- Part between an extruder's barrel adapter and its hinged die. It backs up a melt screen, lets the melt through and is itself the seal between the two.
- Datum: the floor of the adapter's round recess, on its axis; z runs toward the die.
- The recess is Ø38 and 7.5 mm deep. The die must come to rest at z 8, touching only this plate.
- The melt arrives through an oblong passage, 23 × 22 mm, and leaves through one of 30 × 22 mm.
- The screen, Ø25.9 and 0.6 mm thick, belongs on the inflow side.
- A Ø3 pin stands 4 mm out of the recess's floor, 16 mm above the axis.
- Bolts press the die on with 50 kN; the melt pushes back with 17 kN. Melt: up to 300 °C and 300 bar, all of it across the plate if the screen clogs.
- Taken out by hand for cleaning.
- 40 a year.

The plate is 8 mm thick in a 7.5 mm recess, so the die closes on its rim and nowhere else. About 502 mm² touch the die. With the melt's 17 kN taken off, 33 kN remain, or 66 N/mm², twice the melt's 30.

Nineteen Ø3 holes, one in the centre and rings of 6 and 12, stay within Ø21 and so open fully into both passages. The narrowest webs are 1.5 mm. If the screen clogs, 300 bar bend the plate across the 30 mm opening: 1.24 × 30 × 15² / 7.4² = 153 N/mm², or about 460 in the webs, which are a third of the hole pitch. P20 tool steel bears that at 300 °C; mild steel would not.

The screen lies in a recess of Ø26 × 0.6 mm, its edge held by the adapter. The pin's hole is blind and on that side only, so the plate cannot go in back to front. At Ø37.95 it is free in the recess, but fingers find no grip on it: it stands out only 0.5 mm, and its chamfer takes all of that. So the face toward the die has two blind M3 holes, 5 mm deep, by which two long screws pull it. They lie on a Ø30 circle, one 20° from the pin's hole and one opposite. That is 1 mm nearer the axis than the pin, which therefore cannot enter them if the plate is turned round. They leave 1.6 mm of rim between them and the melt, and take 14 mm² from the face that touches the die. The plate is turned, then drilled and tapped on the mill.

The part in build123d (millimetres):

```python
"""Breaker plate."""

from functools import cache
from math import cos, radians, sin
from build123d import *

X, Y, Z = Vector(1, 0, 0), Vector(0, 1, 0), Vector(0, 0, 1)
O = (0, 0, 0)
CUT = Mode.SUBTRACT


def at(point, axis=Z, turn=0):
    """The place of a piece whose own z runs along axis. Its own x lies along y if the axis is x, else along x."""
    axis = Vector(axis).normalized()
    first = Y if abs(axis.X) > 0.999 else X
    return Plane(point, first - axis * first.dot(axis), axis).location * Rot(Z=turn)


def polar(radius, angle):
    return radius * cos(radians(angle)), radius * sin(radians(angle))


def circle_of(d, count, start=0):
    return [polar(d / 2, start + 360 * k / count) for k in range(count)]


BREAKER = (38, 8)
SCREEN = (26, 0.6)
BREAKER_PIN, BREAKER_PIN_Z = (3, 8), 16
PULL_THREAD, PULL_AT = (3, 5), circle_of(30, 2, 70)  # M3, drawn at full diameter, for two screws that pull the plate out; off the pin's circle


def rods(d, starts, axis, length, mode=Mode.ADD):
    with Locations(*[at(p, axis) for p in starts]):
        Cylinder(d / 2, length, align=(Align.CENTER, Align.CENTER, Align.MIN), mode=mode)


def holes(d, mouths, axis, depth):
    rods(d, mouths, axis, depth, CUT)


def hole(d, mouth, axis, depth):
    rods(d, [mouth], axis, depth, CUT)


def spun(points, start=O, axis=Z, mode=Mode.ADD):
    """Revolves a half section of (diameter, length along the axis); a third number rounds that corner."""
    frame = Plane(at(start, axis))
    with BuildSketch(Plane(start, frame.x_dir, -frame.y_dir)) as sketch:
        Polygon(*[(p[0] / 2, p[1]) for p in points], align=None)
        for p in points:
            if len(p) > 2:
                fillet(sketch.vertices().sort_by_distance((p[0] / 2, p[1], 0))[0], p[2])
    revolve(sketch.sketch, Axis(start, axis), mode=mode)


def turned(begin, steps, bore=0, edge=0.5, start=O, axis=Z):
    """A stepped round piece from begin through steps of (diameter, end), chamfered at both ends. A third number is the length of a cone that leads to that step."""
    points, z = [], begin
    for d, end, *cone in steps:
        points += [(d, z + sum(cone)), (d, end)]
        z = end
    if edge:
        first, last = steps[0][0], steps[-1][0]
        points = [(first - 2 * edge, begin), (first, begin + edge), *points[1:-1], (last, z - edge), (last - 2 * edge, z)]
    spun([(bore, begin), *points, (bore, z)], start, axis)


@cache
def make_breaker_plate():
    with BuildPart() as part:
        turned(0, [(BREAKER[0] - 0.05, BREAKER[1])])
        holes(3, [(u, v, 0) for u, v in [(0, 0), *circle_of(9, 6), *circle_of(18, 12, 15)]], Z, BREAKER[1])
        hole(BREAKER_PIN[0] + 0.1, (0, BREAKER_PIN_Z, 0), Z, BREAKER_PIN[1] / 2 + 1)
        hole(SCREEN[0], O, Z, SCREEN[1])
        holes(PULL_THREAD[0], [(u, v, BREAKER[1]) for u, v in PULL_AT], -Z, PULL_THREAD[1])
    return part.part


result = make_breaker_plate()
```
